A robot lowers its tool changer onto heavy tools parked in a stand. A ground steel rim, 240 mm across and standing 0.5 mm above the aluminium body, sets the plane of the tool. Three pads outside the rim catch a tool that lands askew.

Requirements for the pad:

- It sits in a blind hole in the body, 16 mm in diameter and 5 mm deep. A 6 mm hole continues 5 mm deeper at the centre.
- The three holes lie at 130 mm radius, at 25, 155 and 270 degrees.
- It stands above the body, but never touches a tool that lies flat on the rim.
- One pad alone may have to carry a 1,000 kg tool, 9.8 kN.
- It stays in place and keeps its height through up to 1,000 landings a day, in dust and weld spatter.
- 900 are needed a year.

The pad must come close to the tool's plane without ever setting it. At 5.45 mm long it stands 0.45 mm above the body, 0.05 mm below the rim, so a tool that lies flat rests on the rim alone.

It is a plain ring, turned from 420 stainless steel. This grade resists rust and can be hardened against the wear of daily landings; the top is ground afterwards.

The outside is 16.04 mm, a press fit of 0.04 mm in the 16 mm hole, so no screw head lies in the landing face. The lower 0.8 mm tapers to 15.4 mm, which lets the pad find its hole before the press takes hold. The 6 mm bore runs right through and lets air out of the blind hole during pressing.

With the whole tool on one pad, the smaller end face presses on the aluminium with 9,810 N / 158 mm² = 62 MPa, which 7075 or a similar strong alloy bears easily.

The model, in FreeCAD:

```python
"""Seating pad."""

import FreeCAD as App
import Part
from FreeCAD import Vector

SEAT_H = 0.5
PAD_D = 16
PAD_BORE = 6
PAD_H = 5
PAD_TOP = SEAT_H - 0.05  # the rim alone sets the tool's plane; the pads catch a tool that lands askew


def ring_outside(d):
    """Outer side (r, z) of a ring that is pressed into a seat of d, lead-in first."""
    return [(d / 2 - 0.3, -PAD_H), (d / 2 + 0.02, 0.8 - PAD_H), (d / 2 + 0.02, PAD_TOP)]


d = PAD_D
bore = PAD_BORE

profile = [(bore / 2, -PAD_H), *ring_outside(d), (bore / 2, PAD_TOP)]
points = [Vector(r, 0, z) for r, z in profile]
face = Part.Face(Part.makePolygon(points + points[:1]))
ring = face.revolve(Vector(0, 0, 0), Vector(0, 0, 1), 360)

result = ring
Part.show(result)
```
